Cover for a bench shaker whose tray circles above it. Takes spills of 30 ml; wiped with 70% ethanol. Heights are from the bottom seam, positions from the motor axis.

- Base: 150 × 154 mm rounded square, rebate 2.4 mm deep behind a 1 mm lip. Its posts end at +17.5 mm, at (±60, ±27), with 2.9 mm tapping screws from below.
- Three standoffs, 6.4 mm across corners, at 90°, 210° and 330° on a 15 mm radius, pass through the roof and circle at 2 mm radius.
- Below the roof a carrier sweeps 54 mm radius up to +39.5 mm.
- Above, a platform moves at +49.5 mm. A skirt, 85 × 55 mm inside, hangs to +47.5 mm.
- Front: board on four screws, 60 × 15.5 mm apart, 10.8 mm behind the panel face; display opening 44.5 × 17.5 mm; four keys at 14.2 mm. A 0.25 mm film (the overlay), 79 mm wide at the foot and 53 mm at the top, is glued on the panel. It covers the keys and holds a pane, 47.5 × 20.5 × 1 mm, let into the panel over the display opening.
- Rear: M8 jack, rocker cut-out 8.5 × 13.7 mm.
- 3,000 yearly.

Spills decide the top. The three ports are 13 mm wide, so the standoffs clear them by 1.3 mm. They open in a boss that rises to +48.5 mm, 1 mm under the platform and inside the skirt. Around it the deck falls from +46.2 to +45.4 mm and drains through a 24 mm gap in the collar on each side, so liquid runs away from the ports.

The body is ABS, injection moulded, with walls of about 2 to 2.6 mm. It narrows upwards from the base's outline to a round shoulder, which also gives the mould its draft. Slides form the front and rear openings.

The panel leans back 21°, to be read from above. Two rails behind it carry the board. Their screw holes run square to the panel, across the mould's pull, so they are drilled afterwards.

A tongue 1 mm thick drops 2 mm into the base's rebate. Four 6.4 mm bosses with 2.3 mm pilots meet the posts.

CAD program (build123d, mm):

```python
"""Housing."""

import math
from functools import cache
from build123d import *

UP = (Align.CENTER, Align.CENTER, Align.MIN)
DOWN = (Align.CENTER, Align.CENTER, Align.MAX)
DRAFT, SHUT_OFF = 0.6, 3
PILOT = 2.3
WALL = 2
ROWS = [(0, 75, 77, 4.7), (11.5, 71.5, 73.5, 4), (23.5, 67, 68.5, 3.3), (34.5, 61.5, 63, 2.6), (43.5, 55.5, 55.5, 2)]  # z, half width, half depth, squareness
SHOULDER = ROWS[-1][0]
COLLAR_R, COLLAR_TOP, DECK_R, DECK_Z = 52, 46.5, 45.5, 45.4
CROWN, DRAIN_W = 46.2, 24  # the deck falls to a drain through the collar on each side
TURRET_R, TURRET_TOP, PORT_D = 23.5, 48.5, 13  # a raised boss holds the ports in which the standoffs orbit
POSTS = [(x, y) for x in (-60, 60) for y in (-27, 27)]
POST_Z = 17.5
BOSS_D = 6.4
LAP = 2
PANEL_Y, PANEL_LEAN = 76.5, 21
FRONT = Plane(Location((0, -PANEL_Y, 0), (90 - PANEL_LEAN, 0, 0)))
REAR = Plane(Pos(16, 75.5, 13.5) * Rot(Z=180) * Rot(X=89))  # face of the bay for jack and power switch
OVERLAY_FOOT, OVERLAY_TOP, OVERLAY_W, OVERLAY_TOP_W, OVERLAY_R = 0.8, 43.5, 79, 53, 9
OVERLAY_SAG, OVERLAY_SAG_R = 2, 200  # its top edge dips in the middle
KEY_PITCH = 14.2
KEY_Y = 7.5
KEY_HOLE, KEY_LAND = (11, 9), 2.5  # the film spans this slot freely, and is glued on the land below it
KEYS = [((i - 1.5) * KEY_PITCH, KEY_Y) for i in range(4)]
WINDOW_W, WINDOW_H, WINDOW_R, WINDOW_Y = 44.5, 17.5, 1.5, 25
PANE_W, PANE_H, PANE_R, PANE_T = WINDOW_W + 3, WINDOW_H + 3, 2, 1
BOARD_DEPTH = 10.8
BOARD_SCREWS = [(x, y) for x in (-30, 30) for y in (KEY_Y, 23)]
BOARD_PILOT = 1.75
BOARD_PILOT_L = 6.5
BAY_W, BAY_H, JACK_AT, ROCKER_AT, ROCKER_CUT = 42, 24, (8, 0), (-10, 0), (8.5, 13.7)
STANDOFFS = [(p.position.X, p.position.Y) for p in PolarLocations(15, 3, 90)]


def plan(z, a, b, n, inset=0):
    """The body's rounded-square outline at one height; n = 2 is a circle."""
    turns = [k * math.tau / 48 for k in range(48)]
    radii = [(abs(math.cos(t) / (a - inset)) ** n + abs(math.sin(t) / (b - inset)) ** n) ** (-1 / n) for t in turns]
    points = [Vector(r * math.cos(t), r * math.sin(t), z) for r, t in zip(radii, turns)]
    return Face(Wire(Edge.make_spline(points[12:] + points[:12], periodic=True, parameters=list(range(49)))))


def band(*levels):
    """A solid of the seam's outline through (z, inset) levels."""
    with BuildPart() as solid:
        loft([plan(z, *ROWS[0][1:], inset) for z, inset in levels], ruled=True)
    return solid.part


@cache
def overlay_outline(margin=0):
    with BuildSketch() as outline:
        foot, top, high = OVERLAY_W / 2 + margin, OVERLAY_TOP_W / 2 + margin, OVERLAY_TOP + margin
        Polygon((-foot, OVERLAY_FOOT), (foot, OVERLAY_FOOT), (top, high), (0, high - OVERLAY_SAG), (-top, high), align=None)
        fillet(outline.vertices().sort_by(Axis.X)[2], OVERLAY_SAG_R)
        fillet(outline.vertices().group_by(Axis.Y)[-1], OVERLAY_R + margin)
    return outline.sketch


def rear_bay(inset):
    with BuildPart() as bay:
        with BuildSketch(REAR.offset(-inset)) as face, Locations((0, -inset / 2)):
            Trapezoid(BAY_W - 2 * inset, BAY_H - inset, 90 - SHUT_OFF)
            fillet(face.vertices(), 4 - inset)
        extrude(amount=-16, taper=-SHUT_OFF)
    return bay.part


@cache
def housing_outside():
    with BuildPart() as body:
        loft([plan(*row) for row in ROWS])
        with BuildSketch(FRONT.offset(0.5)):  # the panel stands out of the dome at its top
            add(overlay_outline(0.3))
            split(bisect_by=Plane.XZ.offset(-12), keep=Keep.BOTTOM)
        extrude(amount=-8, taper=-30)
        split(bisect_by=FRONT, keep=Keep.BOTTOM)
        add(rear_bay(0))
        with BuildSketch(Plane.XZ) as collar:
            Polygon((0, SHOULDER), (COLLAR_R + 2.5, SHOULDER), (COLLAR_R + 0.3, SHOULDER + 0.6), (COLLAR_R - 0.7, COLLAR_TOP),
                    (DECK_R + 1.5, COLLAR_TOP), (DECK_R, DECK_Z), (TURRET_R + 1, CROWN), (TURRET_R, TURRET_TOP), (0, TURRET_TOP), align=None)
            fillet(collar.vertices().sort_by(Axis.X)[3:8], 1.8)
        revolve(axis=Axis.Z)
        with BuildSketch(Plane.XY.offset(DECK_Z - 0.1)), GridLocations(2 * COLLAR_R, 0, 2, 1):
            RectangleRounded(2 * (COLLAR_R - DECK_R + 1), DRAIN_W, 3)
        extrude(amount=2, taper=-30, mode=Mode.SUBTRACT)
    return body.part


@cache
def housing_room():
    with BuildPart() as rails:  # the board is screwed to these
        with BuildSketch(Plane.XY.offset(0.5)), Locations(*[(x, -PANEL_Y) for x, _ in BOARD_SCREWS[::2]]):
            Rectangle(4.3, 39)
        extrude(amount=SHOULDER, taper=-DRAFT)
        split(bisect_by=FRONT.offset(-BOARD_DEPTH))
    with BuildPart() as room:
        loft([plan(*row, WALL * (1.1 + 0.22 * (row[0] / SHOULDER) ** 2)) for row in ROWS])
        for face in (FRONT, Plane.XY.offset(SHOULDER)):
            split(bisect_by=face.offset(-WALL), keep=Keep.BOTTOM)
        with BuildSketch(Plane.XZ), Locations((0, -WALL)):
            Polygon((0, SHOULDER), (COLLAR_R - 0.5, SHOULDER), (COLLAR_R - 2.5, DECK_Z), (DECK_R, DECK_Z), (TURRET_R - 0.5, CROWN),
                    (TURRET_R - 1.5, TURRET_TOP), (0, TURRET_TOP), align=None)
        revolve(axis=Axis.Z)
        with BuildSketch(FRONT.offset(-WALL)):
            add(overlay_outline(-0.6))
            split(bisect_by=Plane.XZ.offset(-12), keep=Keep.BOTTOM)
        extrude(amount=-9, taper=-15)
        add(rear_bay(WALL))
        with Locations(*[(x, y, TURRET_TOP) for x, y in STANDOFFS]):
            Cone(PORT_D / 2 + 0.1, PORT_D / 2, WALL, align=DOWN)
        with Locations(*[(x, y, POST_Z) for x, y in POSTS]):  # bosses for the case screws
            Cone(BOSS_D / 2, BOSS_D / 2 + 0.25, 22, align=UP, mode=Mode.SUBTRACT)
            Cone(PILOT / 2, PILOT / 2 - 0.11, 11.5, align=UP)
        add(rails.part, mode=Mode.SUBTRACT)
    return room.part


@cache
def housing_tongue():
    return band((-LAP, 1.4), (0, 1.3)) - band((-LAP, 2.3), (0, 2.35))


@cache
def front_openings():
    with BuildPart() as openings:
        with BuildSketch(FRONT):
            with Locations((0, WINDOW_Y)):
                RectangleRounded(WINDOW_W, WINDOW_H, WINDOW_R)
            with Locations(*[(x, OVERLAY_FOOT + KEY_LAND + KEY_HOLE[1] / 2) for x, _ in KEYS]):
                SlotOverall(*KEY_HOLE)
        extrude(amount=WALL / math.cos(math.radians(PANEL_LEAN)), dir=(0, 1, 0))
        with BuildSketch(FRONT), Locations((0, WINDOW_Y - 0.2)):
            RectangleRounded(PANE_W + 0.5, PANE_H + 0.9, PANE_R)
        extrude(amount=PANE_T / math.cos(math.radians(PANEL_LEAN)), dir=(0, 1, 0))
    return openings.part


@cache
def rear_openings():
    with BuildPart() as openings:
        with BuildSketch(REAR):
            with Locations(JACK_AT):
                Circle(4.1)
            with Locations(ROCKER_AT):
                Rectangle(*ROCKER_CUT)
        extrude(amount=WALL + 0.5, dir=(0, -1, 0))
    return openings.part


with BuildPart() as housing:
    add(housing_outside())
    add(housing_room(), mode=Mode.SUBTRACT)
    add(housing_tongue())
    add([front_openings(), rear_openings()], mode=Mode.SUBTRACT)
    with Locations(FRONT.offset(-BOARD_DEPTH)), Locations(*BOARD_SCREWS):
        Cylinder(BOARD_PILOT / 2, BOARD_PILOT_L, align=UP, mode=Mode.SUBTRACT)

result = housing.part
```
